This plate closes the front of a clamped block of two cell rows, 32,000 a year; each row pushes with an estimated 18 kN, centred 111 mm from the middle, and two straps pull back round its ends, 211 mm out, at heights of 50.5 and 173.5 mm. Heights count from the case floor: the lid sits at 218.5 mm; a fan duct's neck of 62.4 × 94.4 mm enters centred at 112 mm; live bars cross at 210.7 mm within 62 mm of the middle and need 14 mm clearance, and sensing wires pass beside them, out to about 95 mm; and M8 studs, 8 mm long, hold a fuse in front at 26 mm, 76 and 186 mm left. M6 tie bolts pass 150 mm each side, 15 mm from the cells' liner, over 8 mm floor collars; straps slide on from above and below, and M8 eye bolts lower the block into its 436 mm case.

Bending decides the section. Each row pushes 100 mm inboard of the straps, so the middle sees 18,000 × 100 = 1.8 kN·m. The 64 × 96 mm window for the duct and the 22 mm notch under the live bars leave 100 mm of height there. Two 7 mm skins, 30 mm over all, give a section modulus of about 12,700 mm³ and 142 N/mm², against about 240 for 6061-T6.

An extrusion puts the metal in those skins, with slanting 4 mm webs between them. It also brings the tie bolts' bores, 8.6 × 10 mm to clear the collars, and the core holes for two M8 eye threads. Lengths are sawn off, and window and notch are milled.

The notch's floor lies 14 mm below the bars. The fuse's studs get 7 mm of thread in the front skin. The ends are fully rounded so that the straps bend gently, and 3 mm chamfers lead them on.

The part in FreeCAD (millimetres):

```python
"""Front end plate. The rear plate with a window for the fan duct, a notch for the lead bars and wires, and two threads for the fuse's insulators.
Seen from the front, x points to the left; z = 0 is the case floor."""

import math
import FreeCAD as App
import Part
from FreeCAD import Vector

SIDES = (-1, 1)
PITCH = {3: 0.5, 4: 0.7, 5: 0.8, 6: 1, 8: 1.25, 16: 2}
EYE_M = 8
TRAY_T = 2
LID_T = 1.5
OUTLET_R = 10
END_W, END_T, END_SKIN, END_WEB, END_WEB_ANGLE = 418, 30, 7, 4, 45  # at its window the front plate yields at 30 kN a row
CHAMBERS, CHAMBER_PITCH, CHAMBER_R = 7, 38, 1.5
END_WINDOW, LEAD_NOTCH, END_LEAD = (64, 96), (220, 22), 3
END_EYE_X, END_EYE_THREAD = 163, 20
TIE_X = 150
TIE_OUT = END_T / 2
TIE_L = 222
TIE_BORE = (8.6, 10)
END_H = TIE_L - LID_T - TRAY_T
PLATE_H = 228
MID_Z = PLATE_H / 2
TERMINAL_X = {"plus": -186, "minus": -115.5}
CARTRIDGE_PITCH = 110
CARTRIDGE_Z = 28
CARTRIDGE_X = (TERMINAL_X["plus"], TERMINAL_X["plus"] + CARTRIDGE_PITCH)

X, Y, Z = Vector(1, 0, 0), Vector(0, 1, 0), Vector(0, 0, 1)


def rounded(points, r):
    """A polygon's face with rounded corners."""
    arcs = []
    for i, p in enumerate(points):
        u = (points[i - 1] - p).normalize()
        v = (points[(i + 1) % len(points)] - p).normalize()
        half = u.getAngle(v) / 2
        reach = r / math.tan(half)
        middle = p + (u + v).normalize() * (r / math.sin(half) - r)
        arcs.append(Part.Arc(p + u * reach, middle, p + v * reach).toShape())
    edges = []
    for i, arc in enumerate(arcs):
        start = arcs[i - 1].Vertexes[-1].Point
        edges += [Part.makeLine(start, arc.Vertexes[0].Point), arc]
    return Part.Face(Part.Wire(edges))


def slot(x, y, length, width):
    """A slot's face in (x, y), with its length along x."""
    a, r = (length - width) / 2, width / 2
    return Part.Face(Part.Wire([
        Part.makeLine(Vector(x - a, y - r, 0), Vector(x + a, y - r, 0)),
        Part.Arc(Vector(x + a, y - r, 0), Vector(x + a + r, y, 0), Vector(x + a, y + r, 0)).toShape(),
        Part.makeLine(Vector(x + a, y + r, 0), Vector(x - a, y + r, 0)),
        Part.Arc(Vector(x - a, y + r, 0), Vector(x - a - r, y, 0), Vector(x - a, y - r, 0)).toShape(),
    ]))


def lead_in(at, across, along):
    """A square bar on its corner, which bevels the edge that it runs along."""
    points = [at + across * END_LEAD, at + Z * END_LEAD, at - across * END_LEAD, at - Z * END_LEAD]
    return Part.Face(Part.makePolygon(points + points[:1])).extrude(along)


def opening(width, height, z):
    """A rounded rectangle through the plate, centred at height z."""
    w, h = width / 2, height / 2
    corners = [Vector(-w, 0, z - h), Vector(w, 0, z - h), Vector(w, 0, z + h), Vector(-w, 0, z + h)]
    return rounded(corners, OUTLET_R).extrude(Y * END_T)


def pierce(shape, places, axis, d, depth):
    """Round holes that reach depth to both sides of each place."""
    return shape.cut([Part.makeCylinder(d / 2, 2 * depth, at - axis * depth, axis) for at in places])


END_EYES = [(s * END_EYE_X, END_T / 2) for s in SIDES]
STANDOFF_THREADS = [(-x, CARTRIDGE_Z - TRAY_T) for x in CARTRIDGE_X]


def end_section():
    """Two skins on a truss of webs, with a chamber for each tie bolt and a port for each eye bolt; y = 0 faces the cells."""
    room, slant = END_T - 2 * END_SKIN, math.radians(END_WEB_ANGLE)
    base = CHAMBER_PITCH - END_WEB / math.sin(slant) + room / math.tan(slant)
    top = base - 2 * room / math.tan(slant)
    chamber = rounded([
        Vector(-base / 2, -room / 2, 0),
        Vector(base / 2, -room / 2, 0),
        Vector(top / 2, room / 2, 0),
        Vector(-top / 2, room / 2, 0),
    ], CHAMBER_R)
    section = slot(0, END_T / 2, END_W, END_T)  # the straps run round its ends, which fall away from the cans' corners
    holes = []
    for k in range(CHAMBERS):
        at = Vector((k - (CHAMBERS - 1) / 2) * CHAMBER_PITCH, END_T / 2, 0)
        holes.append(chamber.rotated(Vector(0, 0, 0), Z, 180 * k).translated(at))
    near, far = END_EYE_X + EYE_M / 2 + END_WEB, END_W / 2 - END_SKIN
    for s in SIDES:
        holes.append(slot(s * (near + far) / 2, END_T / 2, far - near, room))
        tie = slot(s * TIE_X, TIE_OUT, TIE_BORE[1], TIE_BORE[0])
        holes.append(tie.rotated(Vector(s * TIE_X, TIE_OUT, 0), Z, 90))
    for x, y in END_EYES:
        holes.append(Part.Face(Part.Wire(Part.makeCircle((EYE_M - PITCH[EYE_M]) / 2, Vector(x, y, 0)))))
    return section.cut(holes).Faces[0]


def make_rear_end_plate():
    """A length of extrusion that bears the cells' swelling. The block is lowered into its tray by two eye bolts in each plate."""
    plate = end_section().extrude(Z * END_H)
    for z in (0, END_H):
        # lead-ins for the straps, along the outer face
        plate = plate.cut(lead_in(Vector(-END_W, END_T, z), Y, X * (2 * END_W)))
        # and across the ends
        for s in SIDES:
            plate = plate.cut(lead_in(Vector(s * END_W / 2, 0, z), X, Y * END_T))
    return pierce(plate, [Vector(x, y, END_H) for x, y in END_EYES], Z, EYE_M, END_EYE_THREAD)


plate = make_rear_end_plate()
plate = plate.cut(opening(END_WINDOW[0], END_WINDOW[1], MID_Z - TRAY_T))
plate = plate.cut(opening(LEAD_NOTCH[0], 2 * LEAD_NOTCH[1], END_H))
plate = pierce(plate, [Vector(x, END_T, z) for x, z in STANDOFF_THREADS], Y, 8, END_T / 2)

result = plate.removeSplitter()
Part.show(result)
```
